Two of these hold the vertical beam of a small milling machine 40 mm in front of its column; 800 are needed a year. Column and beam overlap over 105 mm of height, and each arm fills the gap between them on a strip 20 mm wide. The column has a vertical slot for M5 T-nuts on the strip's centre line. The beam's flat back bears on the arm's front face, so nothing may stand out there. Plates on the outer side fix with M5 T-nuts 10 mm from the arm's top and bottom, on vertical lines 10 mm either side of its middle. A strip across the top takes an M5 screw 10 mm from the column. Cutting forces put up to 18 N m on each arm at the column's face, tipping the beam up or down. The workshop is dry.

The side plates need slots on two vertical lines 20 mm apart, and the top needs a threaded core. A standard 40 x 20 slotted profile in 6063-T6 has both, so the arm is a 105 mm length of it, sawn, drilled and clear anodised.

Two bolts pass through the 40 mm depth into the column's T-nuts, 25 and 80 mm from the lower end. When the beam tips about the arm's top, the lower bolt takes 18,000 x 80 / (80² + 25²) = 205 N, which is little for an M5.

The bolt heads have to disappear behind the beam. They sit in the front slot, in 9.6 mm counterbores 6.3 mm deep. The slot is 6.1 mm deep, so the cutter opens its lips and levels its floor and slanting sides into a flat seat.

Both cores are tapped M5 at the top, 14 mm deep. The one nearer the column holds the strip.

CAD program (build123d, mm):

```python
"""Arm. The bolt heads lie sunk in the slot on the -x side, behind the Z beam."""

from build123d import *

PITCH = 20
PROFILE_R = 1.5
V_MOUTH, SLOT_THROAT, SLOT_LIP = 9.2, 6.2, 1.8
SLOT_W, SLOT_SHOULDER, SLOT_DEPTH = 11, 3.3, 6.1
CORE_D, CORE_THREAD = 4.2, 14
ARM_W, ARM_L = 40, 105
ARM_BOLTS, ARM_BORE_DEPTH = 55, 6.3  # two bolts pass through each arm into the column
ARM_CORES = [(s * PITCH / 2, 0) for s in (-1, 1)]
M5 = 5
M5_CLEAR = 5.2
BORE_D = 9.6


def slot_points():
    """A V slot whose mouth lies on y = 0 and which goes in toward +y."""
    throat = (V_MOUTH - SLOT_THROAT) / 2
    half = [(V_MOUTH / 2, 0), (SLOT_THROAT / 2, throat), (SLOT_THROAT / 2, SLOT_LIP), (SLOT_W / 2, SLOT_LIP),
            (SLOT_W / 2, SLOT_SHOULDER), (SLOT_W / 2 - SLOT_DEPTH + SLOT_SHOULDER, SLOT_DEPTH)]
    return half + [(-x, y) for x, y in reversed(half)]


def cavity_points(corner=False):
    """The void between two cores that lie along x. The corner form is for another profile and is not used here."""
    floor, wall = SLOT_W / 2 - SLOT_DEPTH + SLOT_SHOULDER, PITCH / 2 - SLOT_LIP
    quarter = [(SLOT_DEPTH, floor), (floor, SLOT_DEPTH), (floor, wall)]
    third = [(SLOT_DEPTH + floor - wall, wall), (SLOT_DEPTH, floor)] if corner else quarter[::-1]
    return quarter + [(-x, y) for x, y in third] + [(-x, -y) for x, y in quarter] + [(x, -y) for x, y in quarter[::-1]]


def arm_section():
    """Profile 40 x 20."""
    with BuildSketch() as section:
        RectangleRounded(ARM_W, PITCH, PROFILE_R)
        mouths = [(x, -s * PITCH / 2, 90 - s * 90) for x, _ in ARM_CORES for s in (-1, 1)] + [(s * ARM_W / 2, 0, s * 90) for s in (-1, 1)]
        with Locations(*[Location((x, y), turn) for x, y, turn in mouths]):
            Polygon(*slot_points(), align=None, mode=Mode.SUBTRACT)
        Polygon(*cavity_points(), align=None, mode=Mode.SUBTRACT)
        with Locations(*ARM_CORES):
            Circle(CORE_D / 2, mode=Mode.SUBTRACT)
    return section.sketch


def arm_bolts():
    return [(-ARM_W / 2, 0, (ARM_L + s * ARM_BOLTS) / 2) for s in (-1, 1)]


section = arm_section()
with BuildPart() as part:
    extrude(section, ARM_L, dir=(0, 0, 1))
    with Locations((0, 0, ARM_L)), Locations(*ARM_CORES):
        Hole(M5 / 2, CORE_THREAD)
    with Locations(*[Plane(at, z_dir=(-1, 0, 0)) for at in arm_bolts()]):
        CounterBoreHole(M5_CLEAR / 2, BORE_D / 2, ARM_BORE_DEPTH)

result = part.part
```
